A robot vacuum cleaner charges by driving over a dock with two sprung contacts. This part is one of the two contact faces under the robot. Datum: the point where the dock's contact should land, x along the direction of travel.

- The contact may land 8 mm off in x and in y, and slides on along x.
- Plastic floor (ABS) at this place: 1.7 mm thick, recessed 0.8 mm into the underside. The recess reaches 12 mm inboard, 13 mm outboard and 11.6 mm rearward of the datum, and is open to the front. The part must not stand out below the underside.
- The floor has two slots, each 1.0 mm in x and 6.3 mm in y, centred at x = ±10.5.
- 19 V, 0.6 A; a 1.2 mm wire must be soldered on above the floor.
- Damp from wiping, dust, thousands of dockings.
- 100,000 a year.

Contact, fixing and solder point can all come from one strip of metal, so the pad is stamped and bent from 0.5 mm brass. Brass conducts and solders well; nickel plating keeps the face from tarnishing in the damp.

The face is 22.5 mm wide and flat over 18.4 mm in the direction of travel. That covers the 8 mm of error on every side. In the middle of each end a tab bends upward in a radius, over which the dock's contact slides easily; beside the tab it must ride over the sheet's 0.5 mm edge. With 8 mm of error it often will, and a square edge would scrape the contact and wear off the plating. The sheet's lower edge therefore has a 0.3 mm radius all round, pressed in the die ahead of plating. In its 0.8 mm recess the pad lies 0.3 mm below flush, so it touches no floor. To seat flat there it needs a 0.3 mm chamfer on the inner edge of each slot, at the recess's face, which is asked of the floor's designer: the bend's inside radius begins 0.25 mm short of the slot, and would foul a square edge by 0.07 mm.

Two tabs, 6 mm wide, pass through the slots and are folded inward over the floor. Each then lies about 3 mm along it, which holds the pad without screws or glue. The wire is soldered to one of them before it is folded: lying on the ABS, which softens at about 100 °C, the tab would melt its own seat under the iron. Upright it stands 3.8 mm above the floor. Its tip is tinned beforehand and takes the wire on the outer side, which the fold turns upward; pliers on its foot draw off the heat.

The model, in FreeCAD:

```python
"""Charging pad. From its contact face up; the tabs go through the floor and are folded over it, and one takes the wire."""

import FreeCAD as App
import Part
from FreeCAD import Vector
from math import pi, sqrt

WALL = 2.5
FLOOR_Z = 10
DECK_IN = FLOOR_Z + WALL  # the floor's upper face
PAD_L = 20
PAD_W = 22.5
PAD_T = 0.5
PAD_SEAT = 0.8
PAD_TAB, PAD_TAB_H = 6, 6


def outline(*corners):
    """A face through square corners (x, y), rounded where they are (x, y, radius)."""
    points = [Vector(c[0], c[1], 0) for c in corners]
    rounds = []
    for i, c in enumerate(corners):
        radius = c[2] if len(c) > 2 else 0
        p = points[i]
        a = (points[i - 1] - p).normalize()
        b = (points[(i + 1) % len(points)] - p).normalize()
        middle = p + (a + b) * (radius * (1 - sqrt(0.5)))
        rounds.append((radius, p + a * radius, middle, p + b * radius))
    edges = []
    for (radius, start, middle, stop), following in zip(rounds, rounds[1:] + rounds[:1]):
        if radius > 0:
            edges.append(Part.Arc(start, middle, stop).toShape())
        edges.append(Part.LineSegment(stop, following[1]).toShape())
    return Part.Face(Part.Wire(edges))


def centred(long, wide, radius=0):
    x, y = long / 2, wide / 2
    return outline((-x, -y, radius), (x, -y, radius), (x, y, radius), (-x, y, radius))


PAD_BEND, PAD_FOLD = 0.5, 0.25  # inside radii: in the die, and over the floor
PAD_EDGE = 0.3  # radius round the contact face: beside the tabs the dock's contact rides over this edge
folded = True

end, floor = PAD_L / 2 + PAD_T * 1.5, DECK_IN - FLOOR_Z - PAD_SEAT + PAD_T
tip = end - PAD_T - PAD_FOLD - (PAD_TAB_H - floor + PAD_FOLD - pi / 2 * (PAD_FOLD + PAD_T / 2))
tab = [(end, floor + PAD_T, PAD_FOLD + PAD_T), (tip, floor + PAD_T), (tip, floor), (end - PAD_T, floor, PAD_FOLD)] if folded else [(end, PAD_TAB_H), (end - PAD_T, PAD_TAB_H)]
half = [(end, 0, PAD_BEND + PAD_T), *tab, (end - PAD_T, PAD_T, PAD_BEND)]
tabs = outline(*half, *[(-x, *rest) for x, *rest in half[::-1]]).extrude(Vector(0, 0, PAD_TAB))
tabs.translate(Vector(0, 0, -PAD_TAB / 2))
tabs.rotate(Vector(0, 0, 0), Vector(1, 0, 0), 90)

pad = centred(PAD_L - 1, PAD_W, 1).extrude(Vector(0, 0, PAD_T))
pad = pad.makeFillet(PAD_EDGE, [e for e in pad.Edges if e.CenterOfMass.z < 0.01])
pad = pad.fuse(tabs).removeSplitter()

result = pad
Part.show(result)
```
